A sheet-metal box with push buttons and meters on its face is open at the back for wiring, and this part closes it. The opening measures 347 wide and 222 high inside walls of 1.5 mm. The walls are not joined: at each corner, which stays open, they stop 3.5 short of each other's inner faces. In each side wall are two 4.5 mm holes for 4.2 tapping screws, 82.5 above and below mid-height and 12 in from the rear edge, which the closed back should not stand beyond. Contact blocks fill the box from about 38 in from that edge, with their leads behind them, clear of the side walls. It comes off whenever a button is changed, carries no load, and is handled by its edges. One goes on each of 60 machines a year.

Screws that come in from the sides need something to bite on, so the lid is a shallow channel with a flange along each side. It is made of 1.5 mm DC01, laser-cut, with two bends.

The flanges are 20 high. That gives room for the 3.3 pilot holes at 12 from the back, and stays clear of the contact blocks further in. Over its flanges the lid measures 347, so they bear on the box's walls and the screws do not have to pull them across a gap. In height it is 221, which leaves 0.5 at top and bottom.

Its face lies level with the box's rear edge. Top and bottom have no flanges, so the lid goes straight in; the box's side walls, free at their ends and rear edges, give a little where paint tightens the fit. Closed, it leaves the fingers no hold. But its flanges, 221 long, reach 3 past each end of the box's side walls, which are 215 high. With the screws out, a narrow screwdriver put in at an open corner, just over 20 from the rear edge, catches a flange and draws the lid back. Edges are broken by 0.3 for the hands that then lift it out.

CAD program (CadQuery, mm):

```python
"""Button box lid."""

import cadquery as cq

TAPPING_PILOT = 3.3
SKIN, SKIN_R = 1.5, 2
EDGE_BREAK = 0.3  # on cut edges that a hand meets, of pieces too large to be tumbled
BOX_XS, BOX_H = (-60, 290), 225

LID_SCREW_YS, LID_SCREW_Z = (-(BOX_H - 60) / 2, (BOX_H - 60) / 2), 12

half = (BOX_XS[1] - BOX_XS[0]) / 2 - SKIN
width, height = BOX_H - 4, 20

inside = (
    cq.Workplane("XY", origin=(0, 0, SKIN))
    .box(2 * (half - SKIN), width, height, centered=(True, True, False))
    .edges("|Y and <Z")
    .fillet(SKIN_R)
)
lid = (
    cq.Workplane("XY")
    .box(2 * half, width, height, centered=(True, True, False))
    .edges("|Y and <Z")
    .fillet(SKIN_R + SKIN)
    .cut(inside)
)

# both sides of each cut, but not the short edges across the sheet
lid = lid.faces("<Y or >Y or >Z").edges("not (|X and >Z)").chamfer(EDGE_BREAK)

screw_holes = (
    cq.Workplane("YZ")
    .pushPoints([(y, LID_SCREW_Z) for y in LID_SCREW_YS])
    .circle(TAPPING_PILOT / 2)
    .extrude(half + SKIN, both=True)
)

result = lid.cut(screw_holes)
```
